An actuator tilts the head of a positioner by pushing on a fork. One side of the fork is the head's outer cheek; this part is the other side, 48 mm further in.

From the tilt axis, x forward, z toward the table, in mm:

- Actuator pin, 20 diameter, at (153, -67), put in from the inner side; M5 lock screw at (136.5, -67).
- A rated 20 kN on the pin, shared equally with the cheek.
- Deck underside at z 40, reaching forward to x 150; welded.
- The outer cheek carries a journal on the tilt axis. Its 62 flange and four screws are fitted from the inner side, with this part already welded in place.
- A sheet cover closes against this part as far as x 55, with M5 screws at (-69, -60) and (-70, 26). Its floor lies at z -74 near x -85 and at z -83 from x -20 on.

40 a year.

Access to the journal shapes this plate. A 66 mm hole on the tilt axis lets the 62 mm flange and the key pass. It leaves only 7 mm below the deck, but the weld backs that strip.

Ahead of the hole the plate sweeps down to the pin and ends in a 22 mm radius about it. In 10 mm S355 the pin presses with 10,000 / (20 x 10) = 50 MPa. Behind the axis it is a plain wall down to z -72, which gives the cover something to close on and to be screwed to. The blank is laser-cut and tumbled. The pin hole is reamed in line with the cheek after welding, with a 1 mm lead-in on the side where the pin enters.

The part in build123d (millimetres):

```python
"""Tilt lever, drawn flat from the tilt axis: y here is the brief's z, and the top, at z 10, is the inner side."""

import math
from collections import namedtuple
from build123d import *

PLATE_T = 10
LEAD_IN = 1
PIN_D = 20
PIN_LOCK = 16.5
LUG_R = 22
DECK_Z, DECK_X = 40, (-214, 150)
LEVER_EYE = (153, -67)
CHEEK_BACK = -85
CHEEK_Z = -72
TRUNNION_WAY = 66
COVER_SCREWS = [(-69, -60), (-70, 26)]
PITCH = {3: 0.5, 4: 0.7, 5: 0.8, 6: 1, 8: 1.25, 10: 1.5, 12: 1.75}
CORE = {3: 2.5, 4: 3.3, 5: 4.2, 6: 5, 8: 6.8, 10: 8.5, 12: 10.2}
CLEAR = {3: 3.4, 4: 4.5, 5: 5.5, 6: 6.6, 8: 9, 10: 11, 12: 13.5}
COUNTERBORE = {5: 10, 6: 11, 8: 15, 10: 18, 12: 20}
DOWN = (0, 0, -1)
HIGH = (Align.CENTER, Align.CENTER, Align.MAX)
Holes = namedtuple("Holes", "kind size way at depth blind seat lead_in", defaults=(False, 0, 0))


def cos(angle):
    return math.cos(math.radians(angle))


def sin(angle):
    return math.sin(math.radians(angle))


def level(points, z):
    return [(x, y, z) for x, y in points]


def from_top(kind, size, points, thick, blind=0, seat=None):
    """Holes from the top of a plate that lies on z = 0: right through, or blind to that depth."""
    return Holes(kind, size, DOWN, level(points, thick), blind or thick, bool(blind), seat or (size + 1) * (kind == "sunk"))


def mouths(holes, sunk=None):
    """A place on each hole with z out of it: on the seat, or so far down the hole."""
    way = Vector(holes.way)
    return [Plane(Vector(p) + way * (holes.seat if sunk is None else sunk), z_dir=-way).location for p in holes.at]


def drill(patterns):
    """Cuts these patterns into the piece that is being built."""
    for holes in patterns.values():
        with Locations(*mouths(holes, 0)):
            wide = CLEAR[holes.size] if holes.kind in ("sunk", "countersunk") else holes.size
            Cylinder(wide / 2, holes.depth, align=HIGH, mode=Mode.SUBTRACT)
            if holes.kind == "sunk":
                Cylinder(COUNTERBORE[holes.size] / 2, holes.seat, align=HIGH, mode=Mode.SUBTRACT)
            if holes.kind == "countersunk":
                Cone(wide / 2, 1.12 * holes.size, 1.12 * holes.size - wide / 2, align=HIGH, mode=Mode.SUBTRACT)
            if holes.lead_in:
                Cone(wide / 2, wide / 2 + holes.lead_in, holes.lead_in, align=HIGH, mode=Mode.SUBTRACT)
            if holes.blind and holes.kind in ("tap", "ream"):
                Cylinder(pilot(holes)[0] / 2, pilot(holes)[1], align=HIGH, mode=Mode.SUBTRACT)


def pilot(holes):
    """Diameter and depth of the drilled hole under a tap or a reamer."""
    if holes.kind == "tap":
        return CORE[holes.size], holes.depth + 3 * PITCH[holes.size] * holes.blind
    return round(holes.size - 0.2, 1), holes.depth + 1.5 * holes.blind


def rounded(corners):
    """A face from its corners (x, y) or (x, y, radius)."""
    with BuildSketch(mode=Mode.PRIVATE) as face:
        Polygon(*[c[:2] for c in corners], align=None)
        for x, y, radius in (c for c in corners if len(c) > 2):
            fillet(face.vertices().sort_by_distance((x, y, 0))[0], radius)
    return face.sketch


def led_in(holes):
    return holes._replace(lead_in=LEAD_IN)


def pin_seat(pin, side=from_top):
    """A lug's hole for an actuator pin that comes in from this side, and the one for the screw that locks the pin."""
    return {"pin": led_in(side("ream", PIN_D, [pin], PLATE_T)), "lock": side("tap", 5, [(pin[0] - PIN_LOCK, pin[1])], PLATE_T)}


def lug_end(before, after, pin):
    """The corner between these two of an anticlockwise outline, rounded about a pin."""
    aim = lambda start, side: math.degrees(math.atan2(pin[1] - start[1], pin[0] - start[0]) + side * math.asin(LUG_R / math.dist(start[:2], pin)))
    first, second = (Axis((*start[:2], 0), (cos(aim(start, side)), sin(aim(start, side)), 0)) for start, side in ((before, -1), (after, 1)))
    corner = first.intersect(second)
    return corner.X, corner.Y, LUG_R


COVER_SEAT = {"cover": from_top("tap", 5, COVER_SCREWS, PLATE_T)}
LEVER_SEAT = pin_seat(LEVER_EYE)
LEVER_HOLES = COVER_SEAT | LEVER_SEAT
CHEEK_REAR = [(DECK_X[1] - 6, DECK_Z), (CHEEK_BACK - 30, DECK_Z), (CHEEK_BACK, DECK_Z - 20, 15), (CHEEK_BACK, CHEEK_Z, 5)]

chin = (65, CHEEK_Z, 60)
with BuildPart() as lever:
    with BuildSketch():
        add(rounded([*CHEEK_REAR, chin, lug_end(chin, CHEEK_REAR[0], LEVER_EYE)]))
        Circle(TRUNNION_WAY / 2, mode=Mode.SUBTRACT)  # lets in the journal's flange, and the key for its screws
    extrude(amount=PLATE_T)
    drill(LEVER_HOLES)

result = lever.part
```
